- Vibrating track that brings ring cores, 20 mm across and 8 mm high, from a chute to a pick-up place.
- Datum: axis of the core at pick-up, on the lane's floor; x toward the chute, y to the front.
- Chute: fixed, 26 mm wide, comes from the front at x = 94.5 and ends at y = -1.4. Its underside there is 1.6 mm below datum. It must not touch the track.
- Support plate behind y = -36: M3 clearance holes at x = -16, 40, 84, 2 mm below datum.
- Cover: two M3 holes at x = 28 and 68, y = -30.5; underside 11 mm up.
- Sensor: M4, along y, at x = -5, 6 mm up, from behind.
- Gripper fingers come from the front to y = -3, over x = ±18.6, down to 4.5 mm above datum.
- 60 a year; other core sizes get their own track.

The fingers open to 18.6 mm beside the waiting core. In a straight lane the next core would lie there. So the lane jogs: it runs at y = -14 and turns diagonally to the pick-up place only at its end. The next core then stays about 1 mm behind the fingertips.

The lane is 20.6 mm wide, which gives 0.6 mm of play, and 3 mm deep. That guides an 8 mm core and leaves 1.5 mm under the fingers.

Along the rear stands a fence, 11 mm thick and 8 mm above the track. It stops cores arriving from the chute, carries the cover at its height and holds the sensor in a 4 mm hole.

Under the chute's end the track is cut down to 4 mm below the floor, so 2.4 mm of air separates the two.

I mill it from 6061 plate and anodise it. A new core diameter changes the lane's path and width in the milling program. The lane's front edge must stay behind the fingertips, so above 20.7 mm its rear would run into the fence, whose face stands 0.7 mm behind it and must then move back, and the cover's holes with it; at 10 mm or less the sensor, 5 mm off the axis, would look past the core, and its hole must move toward x = 0, here and in the support plate. At about 0.2 kg it loads the vibrator little.

CAD program (CadQuery, mm):

```python
"""Core track."""

import math
import cadquery as cq

SIDES = (-1, 1)
PITCH = {2.5: 0.45, 3: 0.5, 4: 0.7, 5: 0.8, 6: 1, 8: 1.25, 12: 1.75}


def mid(span):
    return (span[0] + span[1]) / 2


def size(span):
    return span[1] - span[0]


class Screws:
    """Like screws of one joint. Their heads bear at seats and face way; grip is what they clamp."""

    def __init__(self, d, length, grip, way, seats):
        self.d, self.length, self.grip, self.way, self.seats = d, length, grip, way, seats

    @property
    def places(self):
        return [cq.Location(cq.Plane(origin=seat, xDir=(1, 0, 0), normal=self.way)) for seat in self.seats]


SHEET_T = 1.5
CORE_D = 20
CORE_H = 8
CORE_Z = 168
SEAT_Z = CORE_Z - CORE_H / 2
LANE_W, LANE_DEPTH, LANE_JOG, LANE_END, CHUTE_SEAT = CORE_D + 0.6, 3, 14, 94.5, (79, 160)
CORE_TRACK_X, CORE_TRACK_Y, CORE_TRACK_Z = (-22, 110), (-36, 14), (157, SEAT_Z + LANE_DEPTH)
FENCE_T, FENCE_H = 11, 8  # stops the cores that come down the chute, and holds the sensor
SUPPORT_T = 3
CORE_TRACK_SCREWS = Screws(3, 10, SUPPORT_T, (0, -1, 0), [(x, CORE_TRACK_Y[0] - SUPPORT_T, CORE_TRACK_Z[0] + 5) for x in (-16, 40, 84)])
LANE_COVER_X = (18, 78)  # 3 over the cores, so that none rides up on another
LANE_COVER_SCREWS = Screws(3, 6, SHEET_T, (0, 0, 1), [(mid(LANE_COVER_X) + s * 20, CORE_TRACK_Y[0] + FENCE_T / 2, CORE_TRACK_Z[1] + FENCE_H + SHEET_T) for s in SIDES])
NEST_FIBRE = (-5, -11, CORE_TRACK_Z[1] + 3)


def block(x, y, z, height, radius):
    """An upright block over the spans x and y, from z up, with rounded corners."""
    return (
        cq.Workplane("XY", origin=(mid(x), mid(y), z))
        .rect(size(x), size(y))
        .extrude(height)
        .edges("|Z")
        .fillet(radius)
    )


def slot(a, b, z, width, depth):
    """A slot's body, with its round ends centred on a and b."""
    dx, dy = b[0] - a[0], b[1] - a[1]
    return (
        cq.Workplane("XY", origin=((a[0] + b[0]) / 2, (a[1] + b[1]) / 2, z))
        .slot2D(math.hypot(dx, dy) + width, width, math.degrees(math.atan2(dy, dx)))
        .extrude(depth)
    )


def thread_depth(s):
    return math.ceil(2 * (s.length - s.grip + 1.5 * PITCH[s.d])) / 2


def tap(body, *joints):
    """Blind tapped holes for the screws, with the drill three pitches deeper."""
    for s in joints:
        r, core, end = s.d / 2, round(s.d - PITCH[s.d], 2) / 2, -s.grip - thread_depth(s)
        floor = end - 3 * PITCH[s.d]
        tip = floor - core * math.tan(math.radians(31))
        cutter = (
            cq.Workplane("XZ")
            .polyline([(0, tip), (core, floor), (core, end), (r, end), (r, -s.grip), (0, -s.grip)])
            .close()
            .revolve(360, (0, 0, 0), (0, 1, 0))
            .val()
        )
        for place in s.places:
            body = body.cut(cq.Workplane(obj=cutter.moved(place)))
    return body


def make_core_track():
    """The lane takes the cores level from the chute, and jogs before the pick-up place, so that the fingers pass the next core; a change part.
    x and y are the brief's; z is counted from the machine's table, so that the datum, the lane's floor, lies at z = 164."""
    path, (rear, front) = [(0, 0), (LANE_JOG, -LANE_JOG), (LANE_END, -LANE_JOG), (LANE_END, CORE_TRACK_Y[1])], CORE_TRACK_Y
    track = block(CORE_TRACK_X, CORE_TRACK_Y, CORE_TRACK_Z[0], size(CORE_TRACK_Z), 2)
    track = track.union(block(CORE_TRACK_X, (rear, rear + FENCE_T), CORE_TRACK_Z[1], FENCE_H, 2))
    for a, b in zip(path, path[1:]):
        track = track.cut(slot(a, b, SEAT_Z, LANE_W, LANE_DEPTH))
    seat_x, seat_y = (CHUTE_SEAT[0], CORE_TRACK_X[1] + 5), (LANE_W / 2 - LANE_JOG, front + 5)
    track = track.cut(block(seat_x, seat_y, CHUTE_SEAT[1], size(CORE_TRACK_Z), 2.5))
    track = tap(track, CORE_TRACK_SCREWS, LANE_COVER_SCREWS)
    fibre_hole = cq.Workplane("XZ", origin=(NEST_FIBRE[0], rear, NEST_FIBRE[2])).circle(4 / 2).extrude(-FENCE_T)
    return track.cut(fibre_hole)


result = make_core_track()
```
